On top of a robotic mower, pressing this key frees the sprung cutter so that it can rise to a higher cut. Measure from the key's swing axis, which lies across the mower. Two 3 x 10 mm steel pins in lugs hold it, their outer ends 14 mm either side of the middle. The cutter's rack, two ribs 2.5 mm thick that stand 4 mm either side of the middle, has ledges 2 mm deep that must be caught 40 mm below the axis, and to free both, the catch must move back 4 mm or more. The springs push up there with 41 N. On the way down it passes a slot 17 mm wide, which runs from 4.6 mm behind the axis to 3 mm ahead and lies 6 to 14 mm below it. The thumb's opening runs from 19 to 44.6 mm ahead, 88 mm wide narrowing to 83. Behind it the STOP key lies over the axis; a notch in its front, 20 mm wide, lets this key through, and comes down to 6 mm above the axis when STOP is pressed. Two 6 mm return springs stand 36 mm ahead and 24 mm either side, round pegs 4 mm high on a deck 10 mm below the axis. Outdoors in sun; 20,000 a year.

Key and catch can be one moulding, which saves a link and a joint. ASA keeps its colour and toughness in the sun.

The pawl hangs straight down from the hub, and its tip meets the ledge almost directly under the axis. The 41 N therefore runs up into the pins and hardly tries to turn the key. The two ribs give about 9 mm² of contact, so it is 4.6 MPa, which ASA bears. The pawl is 14 mm wide at the tip, to pass the slot, and thickens from 2.3 to 4.7 mm upward.

A press of 8.5 degrees moves the tip 40 x sin 8.5° = 5.9 mm, which clears both ledges with nearly 2 mm to spare. The thumb feels about 5 mm. Most of the effort is the tip's friction on the ledge.

The face is a hollow cap, 20 mm long with walls of about 2 mm and two grooves for grip. Two arms join it to the hub. They are 6 mm high and just meet the STOP key at the end of its press; 0.2 mm of scatter there moves the tip 0.4 mm, too little to free a ledge. Pegs under the cap centre the springs and end the stroke. The pins press 6.6 mm deep into blind seats. These are 2.97 mm across, 0.03 mm under the pins, which stretches the hub's bore by 1% for good and still holds the pins. Seats of 2.92 mm would stretch it by 2.7%. That is about 50 MPa, where ASA yields, and the hub would crack in time.

The model, in build123d:

```python
"""Reset key, drawn in its place on the mower: x runs forward from the drive axle, y to the left, z up from the lawn. Its swing axis lies at x = 16, z = 180."""

import math
from build123d import *

THIN_R = 1
AXLE_Z = 84
RACK_X, RACK_STEP, RACK_Z = 13.3, 2, 140
HUMP_Z = 170
RESET_KEY, RESET_TOP_Z, RESET_TURN = [(38, 43.5), (58, 41)], 194, 8.5
KEY_Z = 180
RESET_PIVOT = (16, 10.6, 180)
KEY_PIN = (3, 10)
EYE_T = 3
RESET_SPRING = (52, 24)
PEG_Z = HUMP_Z + 4
UP = Vector(0, 0, 1)
SIDES = (1, -1)


def tan(degrees):
    return math.tan(math.radians(degrees))


def both(half):
    """A whole outline from its left half."""
    return [(x, -y) for x, y in half] + list(half)[::-1]


def pairs(places):
    """Each place on the left and on the right."""
    return [(x, s * y, *more) for x, y, *more in places for s in SIDES]


def oblong(length, width, x=0, y=0):
    return [(x + a * length / 2, y + b * width / 2) for a, b in ((-1, -1), (1, -1), (1, 1), (-1, 1))]


def plan(corners, radius=0, grow=0):
    """A sketch through corners (anticlockwise), rounded by radius and then grown all round."""
    points, ends = [Vector(*p) for p in corners], []
    for before, here, after in zip(points[-1:] + points, points, points[1:] + points[:1]):
        a, b = (here - before).normalized(), (after - here).normalized()
        turn, out = math.atan2(a.cross(b).Z, a.dot(b)), (a + b).cross(UP).normalized()
        corner = here + out * (grow / math.cos(turn / 2))
        r = max(radius + math.copysign(1, turn) * grow, 0.8) if radius else 0
        back = r * abs(math.tan(turn / 2))
        ends.append((corner - a * back, corner - out * math.copysign(r / math.cos(turn / 2) - r, turn), corner + b * back))
    edges = [Edge.make_line(e[2], f[0]) for e, f in zip(ends, ends[1:] + ends[:1])]
    face = Face(Wire(edges + [Edge.make_three_point_arc(*e) for e in ends if radius]))
    return face if face.normal_at().Z > 0 else -face


def block(corners, z0, z1, draft=1, radius=0, grow=0):
    """The outline at z0, extruded to z1. It narrows on the way by draft degrees, or widens if that is negative."""
    if draft < 0:
        return block(corners, z1, z0, -draft, radius, grow + abs(z1 - z0) * tan(-draft))
    sketch, height = plan(corners, radius, grow), Vector(0, 0, abs(z1 - z0))
    solid = Solid.extrude_taper(sketch, height, draft) if draft else Solid.extrude(sketch, height)
    return Pos(0, 0, z0) * (solid if z1 > z0 else solid.mirror(Plane.XY))


def cone(x, y, d0, z0, d1, z1):
    seat = Plane((x, y, z0), x_dir=(0.6, 0.8, 0), z_dir=(0, 0, z1 - z0))
    return Solid.make_cylinder(d0 / 2, abs(z1 - z0), seat) if d0 == d1 else Solid.make_cone(d0 / 2, d1 / 2, abs(z1 - z0), seat)


def post(x, y, d, root, tip, draft=0.6):
    """A boss, or the pin that cores a hole: d across at its tip."""
    return cone(x, y, d + 2 * abs(tip - root) * tan(draft), root, d, tip)


def bore(x, y, d, z0, z1):
    return cone(x, y, d, z0, d, z1)


def rib(a, b, thick, root, tip, draft=0.6):
    """A rib from a to b, thick at its tip."""
    a, b = Vector(*a), Vector(*b)
    side = (b - a).normalized().cross(UP) * (thick / 2)
    return block([a + side, b + side, b - side, a - side], tip, root, -draft)


def turned(profile):
    """A profile of (r, z) corners revolved about z; three points in a list make an arc."""
    return Solid.revolve(outline(profile), 360, Axis.Z)


def outline(profile):
    """A sketch in the XZ plane through corners; three points in a list make an arc, and a corner's third number is its radius."""
    runs = [[Vector(a, 0, b) for a, b, *radius in (p if isinstance(p, list) else [p])] for p in profile]
    lines = [Edge.make_line(a[-1], b[0]) for a, b in zip(runs, runs[1:] + runs[:1]) if (a[-1] - b[0]).length > 1e-6]
    sketch = Face(Wire(lines + [Edge.make_three_point_arc(*r) for r in runs if len(r) == 3]))
    for a, b, radius in (p for p in profile if isinstance(p, tuple) and len(p) == 3 and p[2]):
        sketch = sketch.fillet_2d(radius, sketch.vertices().sort_by_distance((a, 0, b))[:1])
    return sketch


def across(profile, y0, y1):
    """A side view, extruded from y0 to y1."""
    return Solid.extrude(Pos(0, y0, 0) * outline(profile), (0, y1 - y0, 0))


def twin(*solids):
    """Features of the left side, with their mirror images."""
    return [*solids, *(s.mirror(Plane.XZ) for s in solids)]


def sideways(side, x=0, z=AXLE_Z):
    """The place of a piece whose own z axis points out of that side, and whose own y is up."""
    return Location(Plane((x, 0, z), x_dir=(-side, 0, 0), z_dir=(0, side, 0)))


def one(shape):
    return max(shape.solids(), key=lambda s: s.volume)


def domed(shape, radius):
    """The shape, with the edges round its top face rounded."""
    return one(shape).fillet(radius, max(one(shape).faces(), key=lambda face: face.area * face.normal_at().Z).edges())


def key_cap(corners, top):
    with BuildPart() as cap:
        add(block(both(corners), KEY_Z, top, 1.5, 2.5))
        fillet(cap.edges().group_by(Axis.Z)[-1], 1.5)
        add(domed(block(both(corners), KEY_Z - 1, top - 2.2, 1.5, 3.5, -1.9), THIN_R), mode=Mode.SUBTRACT)
    return cap.part


def pin_holes(x, y, z):
    """The blind seats of a key's two pins."""
    r, floor = KEY_PIN[0] / 2 - 0.015, y + 0.4 + EYE_T - KEY_PIN[1]  # the press stretches the hub by 1%, which ASA bears for good
    return [sideways(s, x, z) * turned([(0, floor), (r, floor), (r, y - 0.4), (r + 0.4, y), (r + 0.4, y + 1), (0, y + 1)]) for s in SIDES]


def peg_end(x, pivot, turn):
    """A key's spring peg ends here, so that it meets the deck's peg at the end of the stroke."""
    return round(PEG_Z + (x + 2 - pivot[0]) * math.sin(math.radians(turn)), 1)


(x, y, z), tip = RESET_PIVOT, RACK_X + 2 * RACK_STEP - 0.05
pawl = across([(tip - 2.3, RACK_Z - 0.17), (tip, RACK_Z + 0.01), (tip + 0.5, z), (tip - 4.2, z)], -20, 20) & block(oblong(30, 14, tip), RACK_Z - 1, z, -0.6)
with BuildPart() as key:
    add(key_cap(RESET_KEY, RESET_TOP_Z))
    add([sideways(1, x, z) * bore(0, 0, 6.6, -y, y), pawl, *twin(rib((x, 6.5), (RESET_KEY[0][0] + 1.5, 6.5), 2.2, z, z + 6))])
    add([post(a, b, 3.6, RESET_TOP_Z - 1, peg_end(a, RESET_PIVOT, RESET_TURN)) for a, b in pairs([RESET_SPRING])])
    add(pin_holes(*RESET_PIVOT), mode=Mode.SUBTRACT)
    add([block(oblong(2.2, w, x), RESET_TOP_Z - 0.7, RESET_TOP_Z + 1, -5) for x, w in ((47, 22), (51.5, 16))], mode=Mode.SUBTRACT)

result = key.part
```
